This hub joins two folding blades to the motor above them on a survey drone.

Datum: the motor's axis at the blades' mid-plane; up is positive.

- Motor: flat face 22 mm across, at 14 mm up, with a 4 mm pilot pin 4 mm long and two M3 threads 12 mm apart, square to the line of the blades.
- Blades: roots 19 mm wide and 6 mm thick, pivoting 18 mm from the axis. With washers they fill the space from 4.7 mm below to 4 mm above. Each folds 90° either way and should stop there.
- Pivots: 5 mm ground shoulders, from 6.3 mm below to 9.7 mm above, held at the lower end by a plate 1.5 mm thick whose top is 4.7 mm below. The nut must bear on the shoulder.
- At 6,400 rpm each blade pulls outwards with 990 N. Torque is 1.3 N m, thrust 56 N.
- The propeller must run true. 240 a year.

Running true matters most, so pilot, blade pivots and blade seats are milled in one set-up from 7075-T6.

The hub is a bar above the blades, 50 mm long and 5.7 mm thick, with a round middle of 23 mm and ends of 7 mm radius. Its top is level with the shoulder's end, and 0.1 mm is left at the screw's head, so the nut tightens on the screw and leaves the blade free to turn. If the bar took a blade's whole 990 N, which pulls 6.85 mm below the bar's middle, the 51 mm² beside its 5 mm hole would see 19 MPa of tension and up to 139 MPa of bending, together about a third of what 7075-T6 bears before it yields; the plate below shares the pull and so relieves the bar of most of the bending.

Between the blades a block reaches down to the plate. Its faces are 8.4 mm from the axis, which clears the round roots by 0.1 mm and stops each blade's flank at its fold.

Above, a 22 mm boss, 4.3 mm high, meets the motor's face. A 4 mm bore fits the pilot, and two 3.4 mm holes let long screws clamp plate and hub to the motor together.

The model, in build123d:

```python
"""Propeller hub."""

import math
from build123d import *

M3_CLEAR = 3.4
MOTOR_Z = 57
MOTOR_SEAT = 43
BLADE_PIVOT = 18
BLADE_ROOT_R = 9.5
BLADE_T = 6
WASHER_T = 1
HUB_W, HUB_END_R, HUB_PLATE_T, HUB_SCREW, HUB_PILOT = 23, 7, 1.5, 6, 4
HUB_SEAT_D, HUB_STOP = 22, BLADE_PIVOT - BLADE_ROOT_R - 0.1
BLADE_PIN = 5
BLADE_PIN_L = 16
WAVE_ROOM = 0.7
HUB_GAP = BLADE_T / 2 + WASHER_T
HUB_FOOT = -HUB_GAP - WAVE_ROOM
HUB_BAR = BLADE_PIN_L - 0.1 - HUB_PLATE_T + HUB_FOOT - HUB_GAP
HUB_TOP = MOTOR_Z - MOTOR_SEAT
LEAD_IN = 0.4
CUT = Mode.SUBTRACT


def level(z):
    return Plane.XY.offset(z)


def polar(r, angles, x=0):
    return [(x + r * math.cos(math.radians(a)), r * math.sin(math.radians(a))) for a in angles]


def outline(corners, inset=0):
    """A face through corners (x, y) or (x, y, radius), drawn smaller by inset all round."""
    points = [Vector(c[0], c[1]) for c in corners]
    hand = math.copysign(1, sum(a.cross(b).Z for a, b in zip(points, points[1:] + points[:1])))
    runs = []
    for k, corner in enumerate(corners):
        a, b = (points[k] - points[k - 1]).normalized(), (points[(k + 1) % len(points)] - points[k]).normalized()
        turn = math.atan2(a.cross(b).Z, a.dot(b))
        p = points[k] + Vector(-a.Y - b.Y, a.X + b.X) * (hand * inset / (1 + a.dot(b)))
        if len(corner) == 2:
            runs.append([p])
            continue
        r = max(corner[2] - inset * math.copysign(1, turn * hand), 1)
        leg = r * math.tan(abs(turn) / 2)
        runs.append([p - a * leg, p + (b - a).normalized() * (math.hypot(r, leg) - r), p + b * leg])
    edges = []
    for run, following in zip(runs, runs[1:] + runs[:1]):
        edges += [Edge.make_three_point_arc(*run)] if len(run) == 3 else []
        edges.append(Edge.make_line(run[-1], following[0]))
    return Face(Wire(edges))


def prism(plane, corners, amount, both=False, mode=Mode.ADD):
    with BuildSketch(plane) as sketch:
        add(outline(corners))
    extrude(sketch.sketch, amount, dir=plane.z_dir, both=both, mode=mode)


def bosses(plane, spots, d, amount, both=False, mode=Mode.ADD):
    with BuildSketch(plane) as sketch:
        with Locations(*spots):
            Circle(d / 2)
    extrude(sketch.sketch, amount, both=both, mode=mode)


def holes(plane, spots, d, amount, both=False):
    bosses(plane, spots, d, amount, both, CUT)


def pads(plane, spots, w, h, amount, r=0, both=False, mode=Mode.ADD):
    with BuildSketch(plane) as sketch:
        with Locations(*spots):
            RectangleRounded(w, h, r) if r else Rectangle(w, h)
    extrude(sketch.sketch, amount, both=both, mode=mode)


def turned(corners, plane=Plane.XY, mode=Mode.ADD, inset=0):
    """A profile of (radius, height) revolved about the plane's normal."""
    with BuildSketch(Plane(plane.origin, plane.x_dir, -plane.y_dir)) as sketch:
        add(outline(corners, inset))
    revolve(sketch.sketch, Axis(plane.origin, plane.z_dir), mode=mode)


def lead_in(plane, spots, d):
    for x, y in spots:
        turned([(0, 0), (d / 2 + LEAD_IN, 0), (d / 2, -LEAD_IN), (0, -LEAD_IN)], Plane(plane.location * Pos(x, y)), CUT)


def hub_outline():
    """A round middle, joined by tangents to a round end at each blade."""
    sin = (HUB_W / 2 - HUB_END_R) / BLADE_PIVOT
    tip, waist = HUB_W / 2 / sin, HUB_W / 2 / math.sqrt(1 - sin * sin)
    return [(tip, 0, HUB_END_R), (0, waist, HUB_W / 2), (-tip, 0, HUB_END_R), (0, -waist, HUB_W / 2)]


with BuildPart() as hub:
    prism(level(HUB_FOOT), hub_outline(), HUB_GAP + HUB_BAR - HUB_FOOT)
    bosses(level(HUB_TOP), [(0, 0)], HUB_SEAT_D, HUB_GAP + HUB_BAR - HUB_TOP)
    pads(level(HUB_FOOT), polar(HUB_STOP + 15, (0, 180)), 30, 30, HUB_GAP - HUB_FOOT, mode=CUT)  # the middle stops each blade at its fold
    holes(Plane.XY, polar(BLADE_PIVOT, (0, 180)), BLADE_PIN, HUB_TOP)
    lead_in(Plane((0, 0, HUB_GAP), (1, 0, 0), (0, 0, -1)), polar(BLADE_PIVOT, (0, 180)), BLADE_PIN)
    holes(Plane.XY, polar(HUB_SCREW, (90, 270)), M3_CLEAR, HUB_TOP, both=True)
    holes(Plane.XY, [(0, 0)], HUB_PILOT, HUB_TOP, both=True)
    lead_in(level(HUB_TOP), [(0, 0)], HUB_PILOT)

result = hub.part
```
